In a rover arm's elbow a worm wheel, two sleeves and the inner rings of two bearings, all of 15 mm bore and together 60 mm long, must be held as one tight stack; the bearings' middles are 55 mm apart and their inner rings 17.9 mm across. Torque passes from wheel to forearm through separate pins, but the worm presses on the wheel, midway, with up to 1,400 N. One end must carry a round magnet, 6 x 3 mm, facing an angle sensor on the axis, and the other is reached by a screwdriver or key; two are needed a year.

Since no torque runs through it, this part is really a large bolt with a good surface. As a beam between the bearings it sees 1,400 × 55 / 4 = 19 N m, which is 58 MPa in a 15 mm bar, so it needs no hardened steel.

Stainless 303 turns easily and does not rust. It is also hardly magnetic, where plain steel would draw the magnet's field away from the sensor.

The head is 17.5 mm across and 2 mm thick, so it touches only the bearing's inner ring. A recess 6.1 mm wide and 3 deep holds the magnet flush on the axis.

The body is 59.5 mm long, 0.5 mm less than the stack. An M5 screw and washer in the far end therefore clamp the rings, sleeves and wheel, and not the shaft's own end.

The model, in build123d:

```python
"""Elbow shaft."""

from build123d import *

Z = Vector(0, 0, 1)
EDGE = 0.4
PITCH = {2.5: 0.45, 3: 0.5, 4: 0.7, 5: 0.8, 6: 1, 8: 1.25}
THREAD_DEPTH = {3: 7.5, 4: 10, 5: 12, 6: 14}
CHEEK_IN = 23
MAGNET_SEAT = (6.1, 3)


def facing(at, way, along=None):
    """A place whose z points along way."""
    return Location(Plane(Vector(at), x_dir=along, z_dir=way))


def boss(d, spots, way, length, mode=Mode.ADD):
    with Locations(*[facing(spot, way) for spot in (spots if isinstance(spots, list) else [spots])]):
        Cylinder(d / 2, length, align=(Align.CENTER, Align.CENTER, Align.MIN), mode=mode)


def hole(d, spots, way, depth):
    boss(d, spots, way, depth, Mode.SUBTRACT)


def tapped(d, spots, way, depth=None):
    """A blind thread, drilled three pitches deeper."""
    depth = depth or THREAD_DEPTH[d]
    hole(d, spots, way, depth)
    hole(round(d - PITCH[d], 1), spots, way, depth + 3 * PITCH[d])


def outline(plane, points, radius=0):
    with BuildSketch(plane) as sketch:
        Polygon(*points, align=None)
        if radius:
            fillet(sketch.vertices(), radius)
    return sketch.sketch


def turned(outside, inside=(), edge=EDGE):
    """Revolves steps about z, each (diameter, from, to) or (diameter, from, to, end diameter), in rising z; square outer corners get a lead-in."""
    def run(steps):
        return [Vector(d / 2, z) for step in steps for d, z in ((step[0], step[1]), (step[-1] if len(step) > 3 else step[0], step[2]))]
    points = run(outside) + run(inside or [(0, outside[0][1], outside[-1][2])])[::-1]
    points = [p for p, q in zip(points, points[1:] + points[:1]) if (p - q).length > 1e-6]
    profile = []
    for before, p, after in zip(points[-1:] + points, points, points[1:] + points[:1]):
        a, b = p - before, after - p
        if edge and p.X > 0 and a.cross(b).Z > 0 and abs(a.dot(b)) < 1e-6 and min(a.length, b.length) > 2.4 * edge:
            profile += [p - a.normalized() * edge, p + b.normalized() * edge]
        else:
            profile.append(p)
    revolve(outline(Plane.XZ, [(p.X, p.Y) for p in profile]), Axis.Z)


head, end = -CHEEK_IN - 7, CHEEK_IN + 6.5
with BuildPart() as shaft:  # it ends short, so that its screw clamps both inner rings, the sleeves and the worm wheel
    turned([(17.5, head - 2, head), (15, head, end)], [(MAGNET_SEAT[0], head - 2, head - 2 + MAGNET_SEAT[1]), (0, head - 2 + MAGNET_SEAT[1], end)])
    tapped(5, (0, 0, end), -Z)

result = shaft.part
```
